The motor of our small fan has its magnet on the outside, and this part holds it, joins it to the shaft and returns its flux. Heights are from the underside of the motor's base, z=0.

- Magnet: a four-pole ring, 21.55 mm outside, 18.8 mm inside, glued in up to z=16.1 and standing out 1 mm below the part. The peak field is about 0.2 T.
- Bush: a 5 mm spigot on the axis, with a 7.5 mm flange bearing from below at z=17.6; its end is riveted over on top.
- Impeller: slides on from above, gripping a 22.8 mm outside diameter and resting on z=18.2. Five 1.4 mm studs pass through at radius 7 mm, the first at -21°.
- Coils: fixed, up to z=16.8.

It turns at up to 15,500 rpm, with at most 6 mN·m, in air at 55 °C. At two per fan, that is 1,000,000 a year.

Flux return calls for a magnetic steel, and the volume calls for press work. The cup is drawn from 0.6 mm DC01 strip, pierced after drawing so that the holes stay round and in place, then zinc plated against rust.

The wall carries half of each pole's flux: about 0.2 T × 9.4 mm / 2 / 0.6 mm = 1.6 T, below the 2 T or so at which mild steel saturates.

The inside is 21.6 mm, which leaves 0.05 mm on the diameter for glue round the magnet. The inside corner has a radius of 1.5 mm, two and a half thicknesses, so the sheet draws without tearing. The straight wall therefore ends at z=16.1, exactly where the magnet stops. The rim is at z=6.4, so that the magnet stands out by its 1 mm.

The closed end leaves 0.8 mm over the coils. It has a 5 mm hole for the spigot and five of 1.4 mm for the studs.

The model, in FreeCAD:

```python
"""Rotor cup."""

import math

import FreeCAD as App
import Part
from FreeCAD import Vector

CUP_D, CUP_T, CUP_R, CUP_Z, CUP_TOP = 22.8, 0.6, 1.5, 6.4, 18.2
SPIGOT_D = 5
CUP_UNDER = CUP_TOP - CUP_T
POCKETS = 5
POCKET_R = 7
POCKET_ANGLE = -21
STUD_D = 1.4


def cup_form(d, top, radius):
    form = Part.makeCylinder(d / 2, top - CUP_Z, Vector(0, 0, CUP_Z))
    rim = [e for e in form.Edges if e.CenterOfMass.z > top - 0.01]
    return form.makeFillet(radius, rim)


def hole(d, x, y):
    return Part.makeCylinder(d / 2, CUP_T + 2, Vector(x, y, CUP_UNDER - 1))


holes = [hole(SPIGOT_D, 0, 0)]
for i in range(POCKETS):
    angle = math.radians(POCKET_ANGLE + i * 360 / POCKETS)
    holes.append(hole(STUD_D, POCKET_R * math.cos(angle), POCKET_R * math.sin(angle)))

result = cup_form(CUP_D, CUP_TOP, CUP_R + CUP_T)
result = result.cut(cup_form(CUP_D - 2 * CUP_T, CUP_UNDER, CUP_R))
result = result.cut(holes)
Part.show(result)
```
